The printer winds its ribbon by the carriage's own motion: a small acetal pinion on the carriage rolls along a fixed rack. That rack is yours.

Datum: middle of the machine, rear wall, and the top of the steel beam that carries the rack. The beam starts at y 167 and has M3 threads at x -120, 0 and 120, y 175. The pinion has 16 teeth of module 0.8 and a 20° pressure angle. Its axis runs along y 156.8, between x -133.6 and 133.6, and its teeth lie 2.1 to 6.1 above the beam's top. When the head is set for thick forms, the pinion moves up to 0.8 higher and 0.2 nearer the rack. The carriage's deck passes at y 161.5.

Forces are a few newtons. Rooms vary from dry to damp. 3,000 a year.

The rack has to stay in mesh over 267 mm of pinion travel while the pinion shifts a little with the head gap. It is moulded in PA6, which runs well against an acetal pinion, and the teeth come out of the mould finished.

There are 112 teeth over 281 mm, so the rack goes on about 7 mm past the pinion at each end. The teeth are 7 mm high from the beam's top, and the pinion at its highest reaches 6.9. The pitch line stands 0.25 further off than for a tight mesh, which takes up the 0.2 of approach. The teeth's tips stay about 1 mm clear of the deck, even at the thickest setting.

A foot 2 mm thick reaches back over the beam to three screws. PA6 can grow by about 0.7 % in damp air, some 0.8 mm at the outer screws. So only the middle hole is round, and the outer two are slots with 1 mm each way.

The part in build123d (millimetres):

```python
"""Ribbon rack. x and y are as in the brief; z counts from the table under the printer, so the beam's top lies at DECK_Z = 134."""

import math
from build123d import *

WIDTH = 384
M3_CLEAR = 3.4
MODULE = 0.8
PINION_Z = 16
SPINDLE_Z = 24
SHAFT = (62, 134)
DECK_Z = SHAFT[1]
SPINDLE_Y = 142
RACK_L = 284
RACK_SCREWS = [(x, 175) for x in (-120, 0, 120)]
RIBBON_FLOAT = 7.2


def polar(centre, radius, degrees):
    return (centre[0] + radius * math.cos(math.radians(degrees)), centre[1] + radius * math.sin(math.radians(degrees)))


def bearing(a, b):
    return math.degrees(math.atan2(b[1] - a[1], b[0] - a[0]))


def mesh(teeth, mate):
    """Centre distance of two gears."""
    return MODULE * (teeth + mate) / 2


SPINDLE, RIBBON_IDLER = [(s * mesh(SPINDLE_Z, SPINDLE_Z) / 2, SPINDLE_Y) for s in (-1, 1)]
RIBBON_PINION = (-RIBBON_FLOAT / 2, SPINDLE_Y + math.sqrt(mesh(PINION_Z, SPINDLE_Z) ** 2 - (SPINDLE[0] + RIBBON_FLOAT / 2) ** 2))
RACK_Y = RIBBON_PINION[1] + MODULE * PINION_Z / 2 + 0.25  # the pitch line stands off, for the head gap's travel


def at_z(z):
    return Plane.XY.offset(z)


def rect(u0, u1, v0, v1, r=0):
    with BuildSketch() as sketch:
        with Locations(((u0 + u1) / 2, (v0 + v1) / 2)):
            if r:
                RectangleRounded(abs(u1 - u0), abs(v1 - v0), r)
            else:
                Rectangle(abs(u1 - u0), abs(v1 - v0))
    return sketch.sketch


def window(centre, w, h, r=0):
    return rect(centre[0] - w / 2, centre[0] + w / 2, centre[1] - h / 2, centre[1] + h / 2, r)


def discs(d, *centres):
    with BuildSketch() as sketch:
        with Locations(*(centres or [(0, 0)])):
            Circle(d / 2)
    return sketch.sketch


def obround(a, b, w):
    with BuildSketch() as sketch:
        with Locations(((a[0] + b[0]) / 2, (a[1] + b[1]) / 2)):
            SlotCenterToCenter(math.dist(a, b), w, rotation=bearing(a, b))
    return sketch.sketch


def outline(*corners):
    """A polygon; a third number rounds that corner."""
    turning = sum(a[0] * b[1] - b[0] * a[1] for a, b in zip(corners, corners[1:] + corners[:1]))
    with BuildSketch() as sketch:
        Polygon(*[c[:2] for c in (corners if turning > 0 else corners[::-1])], align=None)
        for u, v, r in [c for c in corners if len(c) > 2 and c[2]]:
            fillet(sketch.vertices().sort_by_distance((u, v, 0))[0], r)
    return sketch.sketch


def prism(plane, sketch, depth, draft=0, root=0, end=0):
    """The sketch drawn out from the plane, backward if depth is negative, narrowing by the draft; root and end are radii."""
    with BuildPart() as body:
        extrude(sketch, abs(depth), dir=(0, 0, 1), taper=draft)
        if end:
            fillet(body.edges().group_by(Axis.Z)[-1], end)
        if root:
            extrude(window((0, 0), 2 * WIDTH, 2 * WIDTH), -1)
            fillet([edge for wire in body.faces().filter_by_position(Axis.Z, 0, 0).sort_by(SortBy.AREA)[-1].inner_wires() for edge in wire.edges()], root)
            split(bisect_by=Plane.XY)
        if depth < 0:
            mirror(about=Plane.XY, mode=Mode.REPLACE)
    return plane * body.part


def pad(plane, sketch, depth, draft=0, mode=Mode.ADD, **radii):
    if draft or radii:
        add(prism(plane, sketch, depth, draft, **radii), mode=mode)
    else:
        extrude(plane * sketch, depth, dir=plane.z_dir, mode=mode)


def pocket(plane, sketch, depth, draft=0, **radii):
    pad(plane, sketch, depth, draft, Mode.SUBTRACT, **radii)


pitch, flank = math.pi * MODULE, MODULE * math.tan(math.radians(20))
count, thick = int(RACK_L / pitch / 2), math.pi * MODULE / 4 - 0.04
tooth = [(-thick - 1.25 * flank, 1.25 * MODULE), (flank - thick, -MODULE), (thick - flank, -MODULE), (thick + 1.25 * flank, 1.25 * MODULE)]
edge = [((k + 0.5) * pitch + u, RACK_Y + v) for k in range(-count, count) for u, v in tooth]
with BuildPart() as rack:
    pad(at_z(DECK_Z), outline(*edge, (edge[-1][0], RACK_Y + 3), (edge[0][0], RACK_Y + 3)), 7)
    pad(at_z(DECK_Z), rect(edge[0][0], edge[-1][0], RACK_Y + 2, RACK_SCREWS[0][1] + 6), 2)
    pocket(at_z(DECK_Z), discs(M3_CLEAR, RACK_SCREWS[1]), 2)
    for centre in RACK_SCREWS[::2]:  # slots, as the rack grows with heat and damp
        pocket(at_z(DECK_Z), obround(polar(centre, -1, 0), polar(centre, 1, 0), M3_CLEAR), 2)

result = rack.part
```
